The push handle of a stair climber telescopes on two fixed columns. This is the left moving leg.

Datum: the axis of the handle's cross bar; distances run down the leg.
- Column inside the leg: 25.4 in diameter. Its top is 10 below the datum with the handle down, and 410 below it with the handle up.
- Cross bar: 20 in diameter, passing through sideways. An 8 mm pin crosses it fore and aft.
- Two knobs screw into welded-on bosses with 11.9 spigots: one on the outer side at 580.5, whose screw enters one of a row of holes in the column, and one at the rear at 495.5, whose screw clamps the column.
- With the handle down, the housing's top is at 641.5. Above the datum there is room for 20, up to a screw boss in the handle's head.
- Load: 150 N fore and aft at full height, acting up to 135 above the datum.
- Outdoor use; the handle is lifted off by hand.
- 400 a year.

A stock tube of 30 by 2 has a 26 bore, which slides over the 25.4 column with 0.6 of play for the rear knob to take up. So the leg needs only sawing and cross drilling.

Pulled back with the handle raised, the leg bends most at the column's top: 150 N × 0.545 m = 82 N m. The section modulus is 1,155 mm³, which gives 71 MPa, easy for 6061-T6 and light to lift off.

It is 632 long. It ends 616.5 below the bar, 25 clear of the housing when down, and still overlaps the column by 206 when up. Both boss holes are 12 wide and lie inside that overlap, where the bending from a pull has already fallen. That matters because the welds soften the tube there, to a yield of some 105 MPa. A push forward is worse: the play lies behind the column, so the leg bears on the rear knob's screw and bends most at that boss, by 150 N × 0.631 m = 95 N m. With the hole taken out, the section modulus there is about 750 mm³, which gives 126 MPa, so as welded the leg would yield. It must be solution treated and aged to T6 again after welding, which brings back about 240 MPa. At the top, 15.5 mm stands above the bar's axis, so the 20 mm hole keeps 5.5 of metal over it.

CAD program (CadQuery, mm):

```python
"""Left sliding tube."""

import cadquery as cq

OUTER_TUBE = 30
TUBE_WALL = 2
SLIDER_FOOT = 25
SLIDER_TOP = 657
BAR_AT = 641.5
SIDE_KNOB = 61
REAR_KNOB = 146
BAR_D = 20
BAR_PIN = (8, 30)


def make_sliding_tube(side):
    """X to the right, Y forward, Z up from the leg's foot, so the bar's axis is at Z = 616.5.

    The levels in the constants count up from the housing's top, with the handle down.
    """
    r = OUTER_TUBE / 2
    tube = cq.Workplane("XY").circle(r).circle(r - TUBE_WALL).extrude(SLIDER_TOP - SLIDER_FOOT)

    side_knob = cq.Workplane("YZ", origin=(side * r, 0, SIDE_KNOB - SLIDER_FOOT)).circle(12 / 2).extrude(-side * 6)
    rear_knob = cq.Workplane("XZ", origin=(0, -r, REAR_KNOB - SLIDER_FOOT)).circle(12 / 2).extrude(-6)
    bar = cq.Workplane("YZ", origin=(0, 0, BAR_AT - SLIDER_FOOT)).circle(BAR_D / 2).extrude(r, both=True)
    bar_pin = cq.Workplane("XZ", origin=(0, 0, BAR_AT - SLIDER_FOOT)).circle(BAR_PIN[0] / 2).extrude(r, both=True)

    return tube.cut(side_knob).cut(rear_knob).cut(bar).cut(bar_pin)


result = make_sliding_tube(-1)
```
